- Upper half of a clamp that holds cables and air hoses on a robot arm and stops their twist from reaching the plugs.
- Seven on each robot, 7,000 a year.
- Datum: the plane where it meets the lower half, on the bundle's axis.
- The lower half has the same 20 mm width, a half-round bore of 63 mm in the middle and 60 mm at its faces, and holes for M8 screws 38 mm to each side.
- Between the halves lies a barrel-shaped rubber sleeve, 65 mm across in the middle and 62 mm at its faces when free, which is to be squeezed by 2 mm and must not creep out.
- The screws are 70 mm long. They pass through 36 mm of the lower half and need 10 mm of thread below it.
- Oil, grease and slurry mist.

7,000 a year pays for a mould, and glass-filled nylon stands oil and keeps its shape under a screw better than plain nylon.

The screws fix the height of the posts: 70 − 36 − 10 = 24 mm. The posts are 16 mm across and meet those of the lower half, so the screws press plastic on plastic, and the rubber is squeezed by its 2 mm and no more.

Between them runs an arch, 3 mm thick at mid-width. Its bore matches the lower half, 63 mm narrowing to 60 at the faces, so the sleeve is caught and can't creep out. A thin rib over the back ties arch and posts together, and steps back beside the screw heads.

Everything is drafted along the screws, so the half leaves a simple two-part mould without slides.

The model, in CadQuery:

```python
"""Harness clamp."""

import cadquery as cq

MOULD_DRAFT = 1
CLEARANCE = {3: 3.4, 4: 4.5, 5: 5.5, 6: 6.6, 8: 9, 10: 11, 12: 13.5, 16: 17.5, 20: 22, 24: 25}


def boss(place, d, height, slope=0.12):
    """A drafted round boss whose top lies at the place."""
    return (
        cq.Workplane("XY")
        .polyline([(0, -height), (d / 2 + slope * height, -height), (d / 2, 0), (0, 0)])
        .close()
        .revolve(360, (0, 0, 0), (0, 1, 0))
        .translate(place)
    )


CLAMP_SCREWS = [(-38, 0), (38, 0)]
CLAMP_T, CLAMP_POST_D, CLAMP_EAR, CLAMP_RISE = 20, 16, 24, 36
CLAMP_BORE = 63
CLAMP_CROWN = 1.5
CLAMP_WALL = 3


def crowned(d):
    r = d / 2
    return (
        cq.Workplane("XZ")
        .polyline([
            (r, 1),
            (r - CLAMP_CROWN, CLAMP_T / 2),
            (0, CLAMP_T / 2),
            (0, -CLAMP_T / 2),
            (r - CLAMP_CROWN, -CLAMP_T / 2),
            (r, -1),
        ])
        .close()
        .revolve(360, (0, 0, 0), (0, 1, 0))
    )


post_h = CLAMP_EAR

joint, reach = cq.Plane((0, 0, 0), (1, 0, 0), (0, 1, 0)), CLAMP_SCREWS[1][0]
post_tops = [(x, post_h, -y) for x, y in CLAMP_SCREWS]

envelope = cq.Workplane(joint).rect(2 * reach, CLAMP_T).extrude(CLAMP_RISE, taper=MOULD_DRAFT)

web = (
    cq.Workplane(joint)
    .rect(2 * reach, 3.6)
    .workplane(offset=post_h - 1)
    .rect(2 * (reach - 6), 2.7)
    .workplane(offset=CLAMP_RISE - (post_h - 1))
    .rect(2 * (post_h - 6), 2.4)
    .loft(ruled=True)
)

half = (
    cq.Workplane("XY")
    .circle(CLAMP_BORE / 2 + CLAMP_WALL)
    .extrude(CLAMP_T, both=True)
    .intersect(envelope)
    .union(web)
)
for top in post_tops:
    half = half.union(boss(top, CLAMP_POST_D, post_h, 0.018))

half = half.cut(crowned(CLAMP_BORE))
for top in post_tops:
    half = half.cut(boss(top, CLEARANCE[8], post_h, 0.018))

result = half
```
